When the ball leaves a soccer robot, a sprung lever drops back to rest. A small stop under the head of its guide rod must end that fall quietly.

Datum: the rod's axis.

- Rod: 5 mm shoulder, with a head 9 mm across
- Opposite face: a 4 mm aluminium angle with a 5.3 mm hole, in which the rod slides
- Distance from head to angle at rest: 8 mm; this sets the lever's rest angle
- Energy of a fall from full swing: 0.17 J
- Thousands of falls a season, indoors
- It must not slip through the hole or jam on the rod
- Quantity: 12 a year

A steel stop would rattle and hammer the angle, so this is a soft ring. Polyurethane of 85 Shore A takes repeated squeezing and comes as tube, which only needs cutting to length. That suits a dozen a year.

The length is 8 mm, as the rest position asks. The 5.2 mm bore slides on the 5 mm shoulder. An outside diameter of 10 mm covers the whole head and is far too large for the 5.3 mm hole.

The head presses on about 42 mm². With a modulus near 25 MPa, the ring's rate is 25 x 42 / 8 = 131 N/mm. It then takes 0.17 J in about 1.6 mm, a fifth of its length. The modulus is an estimate, so the rebound is to be tried on the lever.

The model, in build123d:

```python
"""Limiter washer."""

from build123d import *

LIMITER_WASHER = 8


def on(frames, points, z=0, turn=Rot(0, 0, 0)):
    """Places at these points in each frame."""
    return [f * Pos(x, y, z) * turn for f in (frames if isinstance(frames, list) else [frames]) for x, y in points]


HERE = Location()
UP = (Align.CENTER, Align.CENTER, Align.MIN)


def disc(d, z0, z1, points=((0, 0),), mode=Mode.ADD):
    with Locations(*on(HERE, points, z0)):
        Cylinder(d / 2, z1 - z0, align=UP, mode=mode)


d = 10
bore = 5.2
length = LIMITER_WASHER

with BuildPart() as part:
    disc(d, 0, length)
    disc(bore, 0, length, mode=Mode.SUBTRACT)

result = part.part
```
